A status lamp on a circuit board has to show at the top face of a robot vacuum's front panel. Take that face as zero and measure downward. The panel is 2 mm thick with a 2.8 mm hole. Beneath it the shell has a 5.6 mm pocket whose floor is at 3.2 mm, and a 3 mm hole continues from there. The board's surface lies at 11.5 mm, and the lamp needs the last 1.5 mm free. The part must be held once the panel is screwed down, with nothing else to fix it, and must not push through under a finger. It gets wiped with a damp cloth. Yearly need: 100,000.

I make it a rod with a collar, moulded in dark-tinted transparent polycarbonate, which lets a bright lamp show and takes a finger's push.

The collar is 5.2 mm across and 1.2 mm thick. It fills the space between the panel's underside at 2 mm and the pocket's floor at 3.2 mm, so the two neighbours trap it. Above it a 2.6 mm stub passes through the panel and ends flush with the top.

Below the collar the rod starts at 2.8 mm and tapers by 1 degree a side, so it leaves the mould easily. It ends 9.8 mm down, 1.7 mm above the board, close to the lamp without touching it. The tool parts at the collar and the gate sits on its edge, so both end faces stay polished.

The part in build123d (millimetres):

```python
"""Light guide. z points up, and the panel's top face, the brief's zero, lies at z = 76."""

from functools import cache
from build123d import *

ADD = Mode.ADD
WALL = 2
DRAFT = 1
PLAY = 0.2
TOP_Z = 76
DISC_UNDER = TOP_Z - WALL
LAMP_D = 2.6
FLANGE_Z = DISC_UNDER - 1.2  # the collar's underside, on the pocket's floor
KEY_STEM_Z = 66.2


def discs(d, *spots):
    with BuildSketch() as s:
        with Locations(*(spots or [(0, 0)])):
            Circle(d / 2)
    return s.sketch


def prism(shape, z0, z1, taper=0, mode=ADD, on=Plane.XY):
    """Extrudes a sketch from z0 to z1, drafted so that it narrows toward z1."""
    way = (0, 0, 1 if z1 > z0 else -1)
    with BuildPart() as p:
        extrude(Pos(0, 0, z0) * shape, abs(z1 - z0), dir=way)
    solids = p.solids()
    if taper:
        solids = [s.draft([f for f in s.faces() if f.bounding_box().size.Z > 0.01], Plane((0, 0, z0), z_dir=way), taper) for s in solids]
    return add([on * s for s in solids], mode=mode)


@cache
def make_light_guide():
    with BuildPart() as p:
        prism(discs(LAMP_D + 2.6), FLANGE_Z, DISC_UNDER)
        prism(discs(LAMP_D), DISC_UNDER, TOP_Z)
        prism(discs(LAMP_D + PLAY), FLANGE_Z, KEY_STEM_Z, DRAFT)
    return p.part


result = make_light_guide()
```
